Four of these hold a payload plate above a robot's deck. They also clamp the removable shell to the frame. They stay in view.

Heights from the deck's top:
- Below: 3 mm aluminium deck with a 9 mm hole, 5 mm steel frame, then an M8 weld nut 6.5 mm high.
- Above: the plate's underside at 35 mm. An M8 screw enters the post by about 10 mm.
- Each carries up to 450 N down and 36 N sideways at the top.
- A fitter takes them out with a spanner each time the shell comes off.
- A wall stands 11 mm from the axis of two of them.

The deck's paint must survive repeated tightening, and the post must not rust where it is handled. 800 a year.

A spanner has to turn it, so I start from hexagon bar, 12 mm across flats, and turn only the ends. Stainless 303 cuts freely and needs no coating that a spanner would chip. At 14 mm across corners it turns beside the wall.

The stud is M8 and 17.6 mm long. Washer, deck, frame and nut take 16.1 mm, so the nut is filled. A 6.4 mm relief behind the shoulder lets the face seat flat. It is also the weakest section: 36 N at 35 mm is 1,260 N mm over 25.7 mm³, or 49 MPa.

The top has 15 mm of M8 thread for a screw that enters by 10 mm.

Both ends are chamfered, which takes the hexagon's sharp corners off the washer and the plate. The lower face is then 11.6 mm across. On the bare deck it would leave 42 mm² round the hole, and at 6 kN of tightening it would turn on the paint under 143 MPa and wear it through.

So a stainless M8 washer lies under the post, 16 mm across and 1.6 mm thick, greased on top so that it stands still while the post turns. It has 137 mm² on the paint and presses it with 44 MPa at 6 kN, and the load adds 3.3 MPa. It clears the wall by at least 2 mm. The hexagon is 33.4 mm high, so that the plate sits at 35 mm. Tightening should stay under about 6 kN, which pulls the 32 mm² of the relief with 187 MPa.

CAD program (CadQuery, mm):

```python
"""Post."""

import math
import cadquery as cq

WASHER_T = 1.6  # the greased M8 washer between post and deck
POST_AF, POST_H, POST_STUD, POST_TAP = 12, 35 - WASHER_T, 16 + WASHER_T, 15
PITCH = {8: 1.25}
RELIEF_D, RELIEF_W = 6.4, 2  # behind an M8 stud


def turn(profile):
    """Revolves corners (r, z) about z."""
    return cq.Workplane("XZ").polyline(profile).close().revolve(360, (0, 0, 0), (0, 1, 0))


def tapped(d, depth):
    """Blind thread, down from the origin, with the tap drill three pitches deeper."""
    core = (d - PITCH[d]) / 2
    floor = depth + 3 * PITCH[d]
    return turn([(0, 0), (d / 2, 0), (d / 2, -depth), (core, -depth), (core, -floor), (0, -floor - core * math.tan(math.radians(20)))])


def stud(z, length):
    """Corners of an M8 stud under a shoulder at z, with its relief and chamfer."""
    r, root, tip = 4, RELIEF_D / 2, z - length
    return [(root, z), (root, z - RELIEF_W), (r, z - RELIEF_W), (r, tip + r - root), (root, tip), (0, tip)]


corner = POST_AF / 2 + 1
post = (
    cq.Workplane("XY")
    .polygon(6, POST_AF / math.cos(math.radians(30)))
    .extrude(POST_H)
    .intersect(turn([(0, 0), (corner - 1.2, 0), (corner, 0.7), (corner, POST_H - 0.7), (corner - 1.2, POST_H), (0, POST_H)]))
    .union(turn([(0, 0), *stud(0, POST_STUD)]))
    .cut(tapped(8, POST_TAP).translate((0, 0, POST_H)))
)

result = post
```
